To move our treadmill, two people reach under an arch in the plastic cap at its tail and lift 350 N each. The cap's thin roof can't carry that, so a piece inside the cap has to take the load to the frame.

The frame ends in a steel cross tube, 40 mm square. Take the middle of its rear face, at the lower edge, as datum. The upper side of the arch's roof is 27 mm above it, and flat for 170 mm to either side. The cap's rear wall closes the room behind the tube: 78 mm back in the middle, 65 mm back at the ends of the flat. The hands may press anywhere under the roof. We build 3,000 machines a year, one piece in each.

A flat plate, 340 x 62 x 4 mm, lies on the arch's roof and is welded by its long edge to the tube. It covers the flat of the arch from end to end and stops 3 mm short of the cap's wall at its corners, 16 mm in the middle, so hands find steel behind nearly all of the roof.

The worst lift is at the rear edge. If one person's 350 N bends only a hand's width, 90 mm, the stress at the weld is 350 x 62 / (90 x 4² / 6) = 90 MPa. Mild steel S235 carries that with room to spare.

The outline is a rectangle with 2 mm corners, laser cut from sheet. It needs no bends or holes, and gets its powder coat with the frame.

CAD program (FreeCAD, mm):

```python
"""Handle plate.

The origin is the middle of the welded edge, on the underside: 27 mm above
the brief's datum. The plate reaches back along -Y.
"""

import FreeCAD as App
import Part
from FreeCAD import Vector

HANDLE_HALF = 170
HANDLE_L = 62
HANDLE_T = 4

plate = Part.makeBox(
    2 * HANDLE_HALF, HANDLE_L, HANDLE_T, Vector(-HANDLE_HALF, -HANDLE_L, 0)
)
upright_edges = [e for e in plate.Edges if e.BoundBox.ZLength > HANDLE_T / 2]
result = plate.makeFillet(2, upright_edges)

Part.show(result)
```
